This part carries a ducted fan on its tilt servo. Origin: where tilt axis x and fan axis z cross; the servo is at -x. Sizes in mm.

- Duct: 94 in diameter, with ribs 96 in diameter and 2 high at z -9, 12 and 33. It is fitted from +x. Its ears, 3.5 thick, rest at x = 0, with 3.4 holes at y ±54.5, z ±9 for M3 x 25 screws.
- Servo horn: face at x = -59, 24 in diameter, four M3 threads on a 16 circle at 45°, pilot 8 x 1.5.
- Rear support: a link, 20 wide, against x = -114, with M3 screws at y ±5, z 31. It carries 31 N at full thrust.
- The servo fills x -65 to -111, y ±13, up to z 14. Its lead leaves the top at x = -101, through a boot 2 high. The part swings ±30° round the servo.
- A speed controller, 62 x 34, 80 g, rides above the servo.
- Thrust: 25 N along z.
- 48 a year, no moulds.

One piece has to join duct, horn, rear link and controller, so I sinter it in PA12.

Half a ring, bored to 94.4 mm, holds the duct from behind. Grooves take its ribs and so carry thrust by shape; their mouths flare, so that the duct slides in easily. Four M3 inserts behind the ears take the screws.

At the horn the ring is solid, 11.8 mm thick, with a recess for the pilot and four screws put in from the duct side. Their heads are sunk, with 6 mm under them.

A shelf 34 mm wide and 8 mm thick runs back to x = -114. Its underside at z = 27 clears the servo's upper corners, which lie about 19 mm from the axis, and leaves 11 mm above the boot for the lead. The controller lies on top, held by a cable tie round it and the shelf, and two inserts in the end take the link's screws. The link's 31 N at 50 mm gives about 5 MPa where the shelf leaves its rounded knee.

Pockets in the ring leave 2 mm skins, but only 0.8 mm where their ends pass the slits for the ear screws' tips. Two hollows lighten the shelf. All open toward the duct, so that powder gets out.

The model, in build123d:

```python
"""Cradle. Half a ring round the duct, bolted to the horn, with a shelf that reaches back over the servo."""

import math
from build123d import *

M3_CLEAR = 3.4
INSERT_D = 4
INSERT_HOLE = 7.5
CAP_SEAT_D = 6.2
LEAD_IN = 0.5
GAP = 0.2  # play on each side
HORN_D = 24
HORN_PCD = 16
HORN_PILOT_D = 8
HORN_PILOT_L = 1.5
LINK_SCREW_Y = 5
LINK_X = -114
CRADLE_R, CRADLE_H, CRADLE_BACK_R, CRADLE_FLANGE_T = 59, 28, 51, 4
CRADLE_SKIN = 2
CRADLE_POCKETS = ((16, 49, -12, 9), (60, 22, -5, 5), (22, 60, 15, 29))  # angle from the horn, span, bottom and top
HORN_GRIP, GROOVE_FLARE, GROOVE_FLARE_L = 6, 1.2, 14
EAR_SLIT_X = -17
SHELF_TOP, SHELF_T, SHELF_W, SHELF_KNEE = 35, 8, 34, 13
SHELF_CORE_Y, SHELF_CORE_W, SHELF_CORE_END = 8, 13, -104  # two hollows in the shelf
LINK_SCREW_Z = SHELF_TOP - SHELF_T / 2
FAN_D, TIP_CLEARANCE = 90, 0.4
BORE_R = FAN_D / 2 + TIP_CLEARANCE
DUCT_R = 47
RIB_ZS, RIB_H, RIB_R = (-9, 12, 33), 2, 48
EAR_Y = 54.5
EAR_Z = 9
LOW = (Align.CENTER, Align.CENTER, Align.MIN)


def four(x, y, dx=0):
    """The corners of a rectangle about (dx, 0)."""
    return [(dx + i * x, j * y) for i in (1, -1) for j in (1, -1)]


def turned(point, angle):
    c, s = math.cos(math.radians(angle)), math.sin(math.radians(angle))
    return (point[0] * c - point[1] * s, point[0] * s + point[1] * c)


HORN_SPOTS = [turned((HORN_PCD / 2, 0), a) for a in (45, 135, 225, 315)]
EAR_SPOTS = four(EAR_Y, EAR_Z)
LINK_SPOTS = [(LINK_SCREW_Y, LINK_SCREW_Z), (-LINK_SCREW_Y, LINK_SCREW_Z)]


def half_section(points):
    """A turned piece's section from (radius, z) corners."""
    with BuildSketch(Plane.XZ) as section:
        Polygon(*points, align=None)
    return section.sketch


def outline_on(plane, points, radius=0):
    with BuildSketch(plane) as outline:
        Polygon(*points, align=None)
        if radius:
            fillet(outline.vertices(), radius)
    return outline.sketch


low, seat = -CRADLE_H / 2, DUCT_R + GAP
knee_x, under = -CRADLE_BACK_R - 3, SHELF_TOP - SHELF_T
with BuildPart() as cradle:
    section = [(seat, low), (CRADLE_R, low), (CRADLE_R, -low), (CRADLE_BACK_R, -low), (CRADLE_BACK_R, SHELF_TOP), (seat, SHELF_TOP)]
    revolve(half_section(section), Axis.Z)
    split(bisect_by=Plane.YZ, keep=Keep.BOTTOM)
    with Locations((0, 0, low)):
        Box(CRADLE_FLANGE_T, 2 * CRADLE_R - 1, SHELF_TOP - low, align=(Align.MAX, Align.CENTER, Align.MIN))
    with BuildSketch(Plane.YZ.offset(-CRADLE_R)):
        Circle(HORN_D / 2)
    extrude(amount=HORN_GRIP)
    with BuildSketch(Plane.XZ):
        with BuildLine():
            Polyline((knee_x - SHELF_KNEE, under), (LINK_X, under), (LINK_X, SHELF_TOP), (-BORE_R, SHELF_TOP), (-BORE_R, under - SHELF_KNEE), (knee_x, under - SHELF_KNEE))
            RadiusArc((knee_x, under - SHELF_KNEE), (knee_x - SHELF_KNEE, under), -SHELF_KNEE)
        make_face()
    extrude(amount=SHELF_W / 2, both=True)
    Cylinder(seat, 4 * SHELF_TOP, mode=Mode.SUBTRACT)
    with Locations(*[(0, 0, z) for z in RIB_ZS[:2]]):  # grooves that take the duct's ribs
        Cylinder(RIB_R + GAP, RIB_H + 2 * GAP, mode=Mode.SUBTRACT)
    with Locations((0, 0, RIB_ZS[2] - RIB_H / 2 - GAP)):
        Cylinder(RIB_R + GAP, SHELF_T, align=LOW, mode=Mode.SUBTRACT)
    with BuildPart(mode=Mode.SUBTRACT):  # the grooves' mouths flare up and down
        groove, flare = RIB_H / 2 + GAP, RIB_H / 2 + GAP + GROOVE_FLARE
        for z in RIB_ZS:
            extrude(outline_on(Plane.XZ, [(0, z - flare), (0, z + flare), (-GROOVE_FLARE_L, z + groove), (-GROOVE_FLARE_L, z - groove)]), CRADLE_R, both=True)
        Cylinder(RIB_R + GAP, 4 * SHELF_TOP, mode=Mode.INTERSECT)
    with BuildSketch(Plane.YZ.offset(SHELF_CORE_END)):
        with Locations((SHELF_CORE_Y, LINK_SCREW_Z), (-SHELF_CORE_Y, LINK_SCREW_Z)):
            RectangleRounded(SHELF_CORE_W, SHELF_T - 2 * CRADLE_SKIN, 1.5)
    extrude(amount=-SHELF_CORE_END, mode=Mode.SUBTRACT)
    for start, span, floor, roof in CRADLE_POCKETS:
        back = (CRADLE_R if roof < -low else CRADLE_BACK_R) - CRADLE_SKIN
        pocket = half_section([(BORE_R, floor), (back, floor), (back, roof), (BORE_R, roof)])
        for angle in (180 + start, 180 - start - span):
            revolve(pocket.rotate(Axis.Z, angle), Axis.Z, span, mode=Mode.SUBTRACT)
    mouth = [(0, seat + LEAD_IN), (-2 * LEAD_IN, seat - LEAD_IN), (-2 * LEAD_IN, LEAD_IN - seat), (0, -seat - LEAD_IN)]
    extrude(outline_on(Plane.XY, mouth), SHELF_TOP, both=True, mode=Mode.SUBTRACT)
    with Locations(Plane.YZ.offset(-BORE_R)):
        with Locations(*HORN_SPOTS):
            CounterBoreHole(M3_CLEAR / 2, CAP_SEAT_D / 2, CRADLE_R - HORN_GRIP - BORE_R, CRADLE_R - BORE_R)
    with Locations(Pos(-CRADLE_R, 0, 0) * Rot(0, -90, 0)):
        CounterSinkHole(HORN_PILOT_D / 2 + GAP, HORN_PILOT_D / 2 + GAP + LEAD_IN, HORN_PILOT_L + LEAD_IN, 90)
    with Locations(*[Pos(LINK_X, y, z) * Rot(0, -90, 0) for y, z in LINK_SPOTS]):
        Hole(INSERT_D / 2, INSERT_HOLE)
    with Locations(Plane.YZ):
        with Locations(*EAR_SPOTS):
            CounterBoreHole(M3_CLEAR / 2, INSERT_D / 2, INSERT_HOLE, -EAR_SLIT_X)
    with BuildSketch(Plane.YZ.offset(EAR_SLIT_X)):  # slits in which the tips of the ear screws show
        with Locations(*four(EAR_Y + INSERT_D / 2, EAR_Z)):
            Rectangle(2 * INSERT_D, INSERT_D)
    extrude(amount=-CRADLE_R / 4, mode=Mode.SUBTRACT)

result = cradle.part
```
